A swinging side plate on a duct washing robot needs a bearing of its own, so that its load stays off the motor shaft inside. The plate is stainless, 3 mm thick with a 20 mm hole, and turns on a fixed stainless trunnion 17 mm in diameter that reaches 2.8 mm into it; a drive hub lies flat on the plate's outer face. It moves through 90 degrees at 3.5 rpm under about 60 N, and sees up to 870 N at standstill against an end stop, with grease inside and hot wash water around; we need 100 a year.

Stainless running on stainless tends to gall, so the bush is of phosphor bronze, turned from bar and greased at assembly. The space between plate and trunnion leaves a wall of only 1.5 mm, too little for a ball bearing.

The outside is 20.04 mm, which gives 0.04 mm of press in the plate. The bore is turned to 17.06 mm. Even if the press closes it by the full 0.04 mm, it still runs with about 0.02 mm of play.

The length equals the plate's 3 mm, so the hub lies flat. The bore's chamfers leave 2.4 mm of it bearing on the trunnion, so against the stop the pressure is 870 / (17 x 2.4) = 21 MPa, and in motion only about 1.5 MPa. Chamfers of 0.3 mm at both ends lead it into the plate and over the trunnion.

The part in build123d (millimetres):

```python
"""Cheek bush. Pressed into the swinging side plate, the cheek; it runs, greased, on the fixed trunnion."""

import math
from build123d import *

LEAD_IN = 0.4
TRUNNION_D = 17
BUSH_D = 20
BUSH_PLAY = 0.06
BUSH_PRESS = 0.04
CHEEK_T = 3


def stepped(start, lands, inside=False, lead=LEAD_IN):
    """The (r, z) line of a turned outside or bore from its lands (diameter, z where it ends); each edge that stands out is chamfered."""
    way, points, z0 = -1 if inside else 1, [], start
    for k, (d, z1) in enumerate(lands):
        drops = [way * (d - lands[j][0]) / 2 if 0 <= j < len(lands) else math.inf for j in (k - 1, k + 1)]
        a, b = [min(lead, drop / 2, (z1 - z0) / 2.5) if drop > 0 else 0 for drop in drops]
        points += [(d / 2 - way * a, z0), (d / 2, z0 + a)] if a else [(d / 2, z0)]
        points += [(d / 2, z1 - b), (d / 2 - way * b, z1)] if b else [(d / 2, z1)]
        z0 = z1
    return points


def half_section(outside, inside=None):
    inside = inside or [(0, outside[0][1]), (0, outside[-1][1])]
    with BuildSketch(Plane.XZ) as sketch:
        Polygon(*outside, *inside[::-1], align=None)
    return sketch.sketch


BUSH_OUTSIDE = stepped(0, [(BUSH_D + BUSH_PRESS, CHEEK_T)], lead=0.3)
BUSH_INSIDE = stepped(0, [(TRUNNION_D + BUSH_PLAY, CHEEK_T)], True, 0.3)

section = half_section(BUSH_OUTSIDE, BUSH_INSIDE)
with BuildPart() as bush:
    revolve(section, Axis.Z)

result = bush.part
```
